On a lift carriage, a loop of air tubes and cable follows a 375 mm stroke. We need the piece that holds the loop's moving end out to the side of the carriage.

It bolts to the carriage's flat side wall. Two screws M3 × 12 come through the wall from inside, one 4 mm above the datum and one 4 mm below, and each stands 6 mm out of the wall. The datum lies on the wall's outer face.

The bundle is 12 mm across and runs vertically. Its centre is 35 mm out from the wall and 1 mm behind the datum. A flat cap, held by two M3 countersunk screws 9.5 mm to each side of the bundle, shuts it in from behind; its seat is 7 mm behind the datum.

A lift rail passes 9 mm in front of the datum. Allow for a 20 N snatch along the bundle. We build 300 a year.

A snatch of 20 N at 35 mm gives 0.7 N m at the wall. The upper screw stands 12 mm above the bracket's lower edge, so it sees about 700 / 12 = 58 N. Strength is no issue, and the shape follows from the room.

It is a plain block of 6061-T6, 49 long, 16 high and 14 deep. A slot 12 mm square in section takes the bundle and opens to the back, so the tubes are laid in, not threaded through. The cap then closes over them.

In front of the slot 2 mm of wall remains, and the front face passes the rail with 2 mm of air.

Slot and cap threads are milled from behind in one holding. The two threads in the end face are drilled in a jig.

CAD program (build123d, mm):

```python
"""Hose bracket. The brief's datum is the point (65, 2, 58) here; x runs out from the wall, y to the back and z up."""

import math
from typing import NamedTuple
from build123d import *

RIGHT = (1, 0, 0)
FRONT = (0, -1, 0)
UP = (0, 0, 1)
ORIGIN, SIDES, CUT = (0, 0, 0), (-1, 1), Mode.SUBTRACT
HOUSING_T = 35
FLOOR_T = 8
FLOOR_Y = FLOOR_T - HOUSING_T
GUIDE_15 = dict(w=15, h=10, pitch=40, block_w=32, block_l=58.8, top=16, under=4, holes=(25, 25))
BED_T = 10
CARRIAGE_T = 10
CARRIAGE_Y = FLOOR_Y + BED_T + GUIDE_15["top"]
CARRIAGE_BACK = CARRIAGE_Y + CARRIAGE_T
CHEEK_X = 55
CHEEK_T = 10
COMB_W = 28
COMB_H = 16
COMB_Z = 58
COMB_FRONT = -5
LOOP_X = (100, 184)  # the moving and the fixed leg of the lift's loop of tubes
LOOP_BUNDLE = 12
THREAD_PITCH = {2: 0.4, 3: 0.5, 4: 0.7, 5: 0.8, 6: 1, 8: 1.25}


class Screws(NamedTuple):
    """A pattern of like screws: where their heads bear, the way they point, the length that they pass freely, and how deep the heads are sunk."""
    kind: str
    d: float
    length: float
    seats: list
    way: tuple
    grip: float
    sunk: float = 0

    def at(self, *places):
        """The pattern at each of these places, which are all turned alike."""
        way = (places[0] * Pos(self.way)).position - places[0].position
        return self._replace(seats=[tuple((p * Pos(s)).position) for p in places for s in self.seats], way=tuple(way))

    def seen_from(self, place):
        return self.at(place.inverse())

    def mouths(self):
        return [Vector(s) + Vector(self.way) * self.grip for s in self.seats]


def facing(at, way, across=None):
    """A place at a point, its z along way."""
    return Plane(origin=at, x_dir=across, z_dir=way).location


COMB_AT = Pos(LOOP_X[0], CARRIAGE_BACK, COMB_Z)
CAP_SCREWS = Screws("Countersunk", 3, 8, [(s * 9.5, 3, 0) for s in SIDES], FRONT, 3)
COMB_SCREWS = Screws("Cap", 3, 12, [(CHEEK_X + 4, 2, COMB_Z + s * 4) for s in SIDES], RIGHT, CHEEK_T - 4, 4)


def block(x, y, z, mode=Mode.ADD):
    """A box between two values of each coordinate."""
    with Locations((sum(x) / 2, sum(y) / 2, sum(z) / 2)):
        Box(abs(x[1] - x[0]), abs(y[1] - y[0]), abs(z[1] - z[0]), mode=mode)


def rounds(d, length, points=(ORIGIN,), way=UP, mode=Mode.ADD):
    with Locations(*[facing(p, way) for p in points]):
        Cylinder(d / 2, length, align=(Align.CENTER, Align.CENTER, Align.MIN), mode=mode)


def drill(d, depth, points=(ORIGIN,), way=UP):
    rounds(d, depth, points, way, CUT)


def thread_depth(screws):
    return math.ceil(2 * (screws.length - screws.grip + 1.5 * THREAD_PITCH[screws.d])) / 2


def tap(screws, through=0):
    """Tapped holes: through a wall of that thickness, or blind with the drill's run-out below the thread."""
    drill(screws.d, through or thread_depth(screws), screws.mouths(), screws.way)
    if not through:
        pitch = THREAD_PITCH[screws.d]
        drill(screws.d - pitch, thread_depth(screws) + 1.5 * pitch, screws.mouths(), screws.way)


def tube_slot(cap_at, bundle):
    """The slot under a hose cap, with the cap's threads."""
    x, y, z = cap_at.position
    block((x - bundle / 2, x + bundle / 2), (y - bundle, y), (z - COMB_H / 2, z + COMB_H / 2), CUT)
    tap(CAP_SCREWS.at(cap_at))


with BuildPart() as part:
    block((CHEEK_X + CHEEK_T, LOOP_X[0] + COMB_W / 2), (COMB_FRONT, CARRIAGE_BACK), (COMB_Z - COMB_H / 2, COMB_Z + COMB_H / 2))
    tube_slot(COMB_AT, LOOP_BUNDLE)
    tap(COMB_SCREWS)

result = part.part
```
